We need 500 a year of the outer half of a running robot's left thigh, which holds the knee's drive and the outboard knee bearing. The datum is the hip pitch axis in the joint plane with the inner half; x runs down the thigh, z outboard. The drive lies on the hip axis with its mounting face at z = 35: a 102 mm pilot points inboard, a 125 mm case outboard, and twelve M5 threads stand every 30° from 15° on a 113 mm circle. The knee axis is at x = 204, with a spherical bearing whose 26 mm outer ring lies at z = 23.5 to 32.5; the shin's tongue and rod pin swing there through 125°, up to z = 16.5. The drive gives 123 N m, its rod loads this bearing with up to 5.7 kN, and two 5.5 mm cables must pass through at x = 80 and one near x = 158.

Drive seat and knee bearing must stay parallel while the rod pulls between them, so both are cut in one solid piece of 7075. It is milled from both sides.

The drive bolts to a 5 mm floor with a 102 mm pilot bore. Six of its twelve threads are enough: 123 / 0.0565 / 6 = 363 N of shear each. A wall stands round the case with a 2 mm gap. The bearing's ring is pressed into its seat, where 5.7 kN over 26 × 9 mm gives 24 MPa. The relief behind the ring is 22 mm across, as wide as the bearing's ball, and leaves the ring a shoulder 2 mm wide. In a relief of 20 mm the ball would jam on the edge, since it still measures √(22² − 9²) = 20.07 mm at the ring's face.

Toward the joint plane the piece is a shell with 2.2 mm side walls. Its floor goes down in steps that follow the sloping outer face, since flat steps mill faster than a slope. The knee end is open to z = 17.5, which clears the rod's pin by 1 mm. Holes of 20 and 13 mm, spot-faced to a 3 mm wall, take cable grommets. Screws and dowels enter from the joint plane, so none show outside.

The model, in CadQuery:

```python
"""Left thigh."""

import math
import cadquery as cq

THIGH = 204
LEAD_IN = 0.5
PRESS = 0.02
SEAT_PRESS = 0.01  # on a dowel
BEARING_D, BEARING_W = 26, 12  # GE15C
BALL, SUNK = 22, 1.5  # ISO 12240-1; its outer ring stands back from both faces
LEG_D, LEG_NOSE_D = 125, 102
MOUNT_R, MOUNT_USED, MOUNT_CLEAR = 56.5, (45, 75, 135, 225, 285, 315), 5.5
HUB_R, KNEE_R, LEDGE = 68, 24, 0.4
THIGH_FRONT, THIGH_HOLLOW = (THIGH + 8, -36, 12), (92, 27, 70)  # corners of the side outline, with their radii
THIGH_FACE = [(-80, 60), (52, 60, 90), (104, 41, 130), (240, 35)]  # height of the outer face along the thigh
WALL, EDGE, DRUM_GAP, SEAT, SEAT_T, TOOL = 2.2, 4, 2, 35, 5, 5.2
FLOORS = ((183, 35), (146, 37), (114, 39.5), (96, 42))
PUSH_HOLE = 4.5  # through the hole at the knee a drift reaches the pin
WEDGE_END, WEDGE_FLOOR = 78, 48.3  # a pocket in the outer half, beside the knee drive
THIGH_SCREWS = [(62, -53.5), (122, -44.5), (80, 28), (134, 20.5), (161, 0)]
DOWEL_D, DOWEL_LENGTH = 4, 12
THIGH_DOWELS = [(92, -49), (119, 21.5)]  # they carry the shear between the halves
KNEE_CABLE, ANKLE_CABLE = (80, 0, 20), (158, 13, 13)  # x, y, diameter; the harness's end plugs pass them, and the grommets go in from outside
GROMMET_PANEL, GROMMET_SPOT = 3, 2  # it snaps into a wall that is spot-faced to its thickness
KNEE_SEAT, KNEE_SLOT, SLOT_FROM, BOSS_R = 22, 17.5, 30, 20


def polar(r, a):
    return r * math.cos(math.radians(a)), r * math.sin(math.radians(a))


def tangent(r, point, way):
    """Where a line from point touches a circle about the origin; way, 1 or -1, picks the side."""
    x, y = point[:2]
    return polar(r, math.degrees(math.atan2(y, x) + way * math.acos(r / math.hypot(x, y))))


def rounded(path, corners):
    """Draws a path on from the first corner, round those between (x, y, radius), towards the last."""
    for before, corner, after in zip(corners, corners[1:], corners[2:]):
        at, r = cq.Vector(*corner[:2]), corner[2]
        a = (cq.Vector(*before[:2]) - at).normalized()
        b = (cq.Vector(*after[:2]) - at).normalized()
        half = a.getAngle(b) / 2
        reach = r / math.tan(half)
        start, end = at + a * reach, at + b * reach
        middle = at + (a + b).normalized() * (r / math.sin(half) - r)
        path = path.lineTo(start.x, start.y).threePointArc((middle.x, middle.y), (end.x, end.y))
    return path


def disc(r, at=(0, 0)):
    return cq.Face.makeFromWires(cq.Wire.makeCircle(r, cq.Vector(*at), cq.Vector(0, 0, 1)))


def oblong(x0, x1, y0, y1):
    corners = [cq.Vector(x, y) for x, y in ((x0, y0), (x1, y0), (x1, y1), (x0, y1))]
    return cq.Face.makeFromWires(cq.Wire.makePolygon(corners, close=True))


def inset(shape, by):
    face = max(shape.Faces(), key=lambda f: f.Area())
    return cq.Face.makeFromWires(face.outerWire().offset2D(-by)[0])


def milled(shape, r):
    """A pocket's outline with its corners rounded for a cutter of radius r."""
    return inset(inset(shape, r), -r)


def slab(shape, height):
    """A flat shape, extruded up from the parting."""
    return cq.Solid.extrudeLinear(shape.Faces()[0], cq.Vector(0, 0, height))


def cylinders(d, points, z0, z1):
    return cq.Workplane("XY", origin=(0, 0, z0)).pushPoints(points).circle(d / 2).extrude(z1 - z0)


def seat(d, depth):
    """A bore with a lead-in, upwards from the origin."""
    return (
        cq.Workplane("XZ")
        .polyline([(0, 0), (d / 2 + LEAD_IN, 0), (d / 2, LEAD_IN), (d / 2, depth), (0, depth)])
        .close()
        .revolve(360, (0, 0, 0), (0, 1, 0))
    )


def terraces(body, hollow, start, floors, island):
    """Deeper floors in a room, each from start to its own end, and a ledge in from the one before."""
    for i, (end, z) in enumerate(floors):
        area = inset(hollow, LEDGE * (i + 1)).intersect(oblong(start + LEDGE * i, end, -100, 100)).clean()
        body = body.cut(slab(milled(area, TOOL).cut(island), z))
    return body


def grommet_hole(body, hole, floor):
    x, y, d = hole
    body = body.cut(cylinders(d, [(x, y)], floor - 1, 80))
    return body.cut(cylinders(d + 2 * GROMMET_SPOT, [(x, y)], floor + GROMMET_PANEL, 80))


# side outline
front, back = tangent(HUB_R, THIGH_FRONT, -1), tangent(HUB_R, THIGH_HOLLOW, 1)
hub = cq.Workplane("XY").moveTo(*back).threePointArc((-HUB_R, 0), front)
side = rounded(hub, [front, THIGH_FRONT, (THIGH + KNEE_R + 5, KNEE_R, 25), THIGH_HOLLOW, back]).close()
thigh_outline = cq.Face.makeFromWires(side.val())

# raised to the outer face, with its rim rounded
face_start = cq.Workplane("XZ").moveTo(THIGH_FACE[0][0], 0).lineTo(*THIGH_FACE[0])
heights = (
    rounded(face_start, THIGH_FACE)
    .lineTo(*THIGH_FACE[-1])
    .lineTo(THIGH_FACE[-1][0], 0)
    .close()
    .extrude(100, both=True)
)
body = (
    cq.Workplane(obj=slab(thigh_outline, 80))
    .intersect(heights)
    .faces()
    .filter(lambda f: abs(f.normalAt().z) < 1e-6)
    .edges()
    .filter(lambda e: min(v.Z for v in e.Vertices()) > 1)
    .fillet(EDGE)
)

# the room inside, around the bosses
bosses = [disc(5.5, p) for p in THIGH_SCREWS[:4]] + [disc(4.5, p) for p in THIGH_DOWELS]
thigh_room = milled(inset(thigh_outline, WALL).cut(*bosses).clean(), TOOL)
post = disc(4.5, THIGH_SCREWS[4])
body = body.cut(slab(thigh_room.cut(post), KNEE_SEAT))
body = terraces(body, thigh_room, -100, [(THIGH - BOSS_R, SEAT - SEAT_T)], post)
body = terraces(body, inset(thigh_room, LEDGE), HUB_R - 1, FLOORS, post)

x, y, d = KNEE_CABLE
lands = [disc(LEG_D / 2 + DRUM_GAP + WALL), disc(d / 2 + GROMMET_SPOT + WALL, (x, y))]
wedge = inset(thigh_room, LEDGE * (len(FLOORS) + 2)).cut(*lands).intersect(oblong(0, WEDGE_END, -100, 0)).clean()
body = body.cut(slab(milled(wedge, TOOL), WEDGE_FLOOR))

# where the shin's tongue and the rod's eye leave the thigh
knee_opening = (
    cq.Workplane("XY")
    .polyline([
        (THIGH - SLOT_FROM, -60), (THIGH + 40, -60), (THIGH + 40, 60), (THIGH - 46, 60),
        (THIGH - 46, 19), (THIGH - 20, 0), (THIGH - SLOT_FROM, -20),
    ])
    .close()
    .extrude(KNEE_SLOT)
)
body = body.cut(knee_opening)

# The bearing's outer ring is pressed in. The relief behind it is as wide as its ball.
depth = BEARING_W - SUNK
body = body.cut(seat(BEARING_D - PRESS, depth).translate((THIGH, 0, KNEE_SEAT)))
body = body.cut(cylinders(BALL, [(THIGH, 0)], KNEE_SEAT, KNEE_SEAT + depth + SUNK + 0.6))

# pilot bore and screw holes for the knee drive's housing
body = body.cut(cylinders(LEG_D + 2 * DRUM_GAP, [(0, 0)], SEAT, 80))
body = body.cut(seat(LEG_NOSE_D, SEAT_T).mirror("XY").translate((0, 0, SEAT)))
body = body.cut(cylinders(MOUNT_CLEAR, [polar(MOUNT_R, a) for a in MOUNT_USED], SEAT - SEAT_T, SEAT))

# blind M4 threads, drilled three pitches deeper
body = body.cut(cylinders(4, THIGH_SCREWS, 0, 9.5))
body = body.cut(cylinders(4 - 0.7, THIGH_SCREWS, 0, 9.5 + 3 * 0.7))

for x, y in THIGH_DOWELS:
    body = body.cut(seat(DOWEL_D - SEAT_PRESS, DOWEL_LENGTH / 2 + 1).translate((x, y, 0)))

body = body.cut(cylinders(PUSH_HOLE, [(THIGH, 0)], KNEE_SEAT, 80))
body = grommet_hole(body, KNEE_CABLE, FLOORS[-1][1])
body = grommet_hole(body, ANKLE_CABLE, FLOORS[0][1])

result = body
```
